- Job: locate six upright plates and tie them together at the underside of a small tracked robot's chassis. Nothing rests on the plate, so it may be open.
- Datum: robot's middle, x to the rear, y across. All uprights are 3 mm thick, with tabs 3 mm high.
- End plates at x = -61 and 72.5: tabs at y = ±19 (10 long) and ±35 (5 long); captive M3 nuts at y = ±28.
- Idler plates at y = ±44: tabs at x = -52 and -33, 8 long.
- Motor plates at y = ±33.2: tabs at x = 24.5, 37 and 57, 5 long.
- Room: tracks begin at y = ±58.9; a power plug hangs behind x = 82.9. Gearboxes pass 0.75 mm above the top face.
- Load: each track draws its idler and motor plates together with up to about 9 N, shared with the deck above.
- Indoors and dry. The robot is over its target mass, so every gram counts.
- 1,000 a year.

The plate has to hold six uprights in place and weigh little. It is flat, so I laser-cut it from 3 mm plywood. Slots are 3.1 mm wide and 0.2 mm longer than their tabs, and four 3.2 mm holes pass the screws into the end plates' nuts.

The outline runs from x = -66 to 78 and is 108 mm wide, tapering to 82 mm at the tail. That leaves 4.9 mm to the tracks.

Little force crosses the middle, so I cut it out. Three overlapping windows follow the uprights: 78 mm wide between the idler plates, then 68, then 54 between the motor plates. They remove about 7,800 mm², over half of the plate, and save about 16 g. The narrowest strip left beside a slot on the window side is 3.4 mm, at the idler plates. The windows' outer corners have 6 mm radii.

CAD program (FreeCAD, mm):

```python
"""Bottom plate."""

import FreeCAD as App
import Part
from FreeCAD import Vector

T = 3  # sanded laser plywood, bought to 2.85-3.05
CLEAR = 3.2
WASHER_T = 0.5
SLOT_W = T + 0.1
TAB_PLAY = 0.2
TRACK_Y = 67
BEARING_W = 4
BOTTOM_X, BOTTOM_HALF = (-66, 78), 54
BOTTOM_TAIL, BOTTOM_TAIL_HALF = (32, 44), 41  # it narrows between the drive wheels
BOTTOM_WINDOWS = [((-55, 66.5), (-27, 27)), ((-55, 17), (-34, 34)), ((-55, -25), (-39, 39))]
END_X = (-61, 72.5)
END_SCREW_Y = 28
END_TABS = [(-35, 5), (-19, 10), (19, 10), (35, 5)]  # place, length
AXLE_POST, INNER_BEARING_Z = 15, -BEARING_W - WASHER_T  # shimmed, so that the axle screw cannot load the balls through the wood
IDLER_PLATE_Y = TRACK_Y - T + INNER_BEARING_Z - AXLE_POST - WASHER_T
IDLER_TABS = [(-52, 8), (-33, 8)]
MOTOR_TABS = [(24.5, 5), (37, 5), (57, 5)]
MOTOR_T = 18.8
MOTOR_OUT = 9
MOTOR_Y = TRACK_Y - T / 2 - MOTOR_OUT - MOTOR_T  # the shaft's end seats on the sprocket
MOTOR_PLATE_Y = MOTOR_Y - 1.5 * T


def round_corners(shape, radius):
    return shape.makeFillet(radius, [e for e in shape.Edges if e.BoundBox.ZLength > T / 2])


def panel(xs, ys, corner=0):
    box = Part.makeBox(xs[1] - xs[0], ys[1] - ys[0], T, Vector(xs[0], ys[0], 0))
    return round_corners(box, corner) if corner else box


def holes(points, d):
    return [Part.makeCylinder(d / 2, T, Vector(x, y, 0)) for x, y in points]


def row(tabs, at, along, width, play):
    """Rectangles, given as (place, length), on the line y = at (along "x") or x = at (along "y")."""
    boxes = []
    across = (at - width / 2, at + width / 2)
    for place, length in tabs:
        span = (place - (length + play) / 2, place + (length + play) / 2)
        boxes.append(panel(span, across) if along == "x" else panel(across, span))
    return boxes


def slot_row(tabs, at, along):
    return row(tabs, at, along, SLOT_W, TAB_PLAY)


def wall_slots():
    """What deck and bottom plate share: the slots of the six upright plates."""
    slots = []
    for x in END_X:
        slots += slot_row(END_TABS, x, "y")
        slots += holes([(x, -END_SCREW_Y), (x, END_SCREW_Y)], CLEAR)
    for side in (-1, 1):
        slots += slot_row(IDLER_TABS, side * IDLER_PLATE_Y, "x")
        slots += slot_row(MOTOR_TABS, side * MOTOR_PLATE_Y, "x")
    return slots


edge = [(BOTTOM_X[0], BOTTOM_HALF), (BOTTOM_TAIL[0], BOTTOM_HALF), (BOTTOM_TAIL[1], BOTTOM_TAIL_HALF), (BOTTOM_X[1], BOTTOM_TAIL_HALF)]
points = [Vector(x, -y, 0) for x, y in edge] + [Vector(x, y, 0) for x, y in edge[::-1]]
plan = Part.Face(Part.makePolygon(points + points[:1]))
plate = round_corners(plan.extrude(Vector(0, 0, T)), 3)
plate = plate.cut(wall_slots())
for window in BOTTOM_WINDOWS:
    plate = plate.cut(panel(*window, 6))

result = plate.removeSplitter()
Part.show(result)
```
